- A carriage slides 83 mm up and down an anodised aluminium column and is then locked. This piece takes up the sideways play.
- Datum: the carriage's lower edge and the middle of the column's side face.
- That face is 30 mm wide with 2 mm rounded edges. A slot 8.2 mm wide runs down its middle.
- Between this face and the carriage's cheek there is a gap of 3.3 mm. The carriage is 63 mm high.
- Two M4 set screws with flat ends come through the cheek on the middle line, 16 and 44 mm up. They adjust the piece, and nothing else holds it.
- Load: about 60 N at the upper screw, from the offset weight of the head.
- Carriage and gib are lowered together over the column's top.
- Quantity: 300 a year.

Brass runs on hard anodised or plain anodised aluminium without seizing, and flat bar already has the two good faces this piece needs. So it is sawn from 3 mm C360 bar. In the 3.3 mm gap this leaves 0.3 mm for adjustment.

It is 28 mm wide, which bridges the column's slot and bears on the flat land at either side. At 60 mm long it uses nearly all of the carriage's height, and so resists tilting.

The screws stand in two milled dimples, 4.2 mm across and 1.2 mm deep. These carry the gib up and down with the carriage, and leave 1.8 mm of brass under the screw ends. Both ends of the sliding face have a 0.6 mm bevel, which lets the gib ride over the column's top edge at assembly.

The part in OpenSCAD (millimetres):

```openscad
// Side gib.

$fn = 96;
eps = 0.01;

flat_gib_t = 3;
flat_gib_z = [1.5, 61.5];
flat_gib_bevel = 0.6;
flat_gib_dimple = [4.2, 1.2];  // diameter, depth
side_gib_w = 28;
side_gib_screws = [[0, 16], [0, 44]];  // x, z

module gib_profile() {
    low = flat_gib_z[0];
    top = flat_gib_z[1];
    bevel = flat_gib_bevel;

    polygon([
        [bevel, low],
        [flat_gib_t, low],
        [flat_gib_t, top],
        [bevel, top],
        [0, top - bevel],
        [0, low + bevel]
    ]);
}

module dimple() {
    rotate([90, 0, 0])
        translate([0, 0, -eps])
            cylinder(d = flat_gib_dimple[0], h = flat_gib_dimple[1] + eps);
}

difference() {
    translate([-side_gib_w / 2, 0, 0])
        rotate([90, 0, 90])
            linear_extrude(height = side_gib_w)
                gib_profile();

    for (p = side_gib_screws)
        translate([p[0], flat_gib_t, p[1]])
            dimple();
}
```
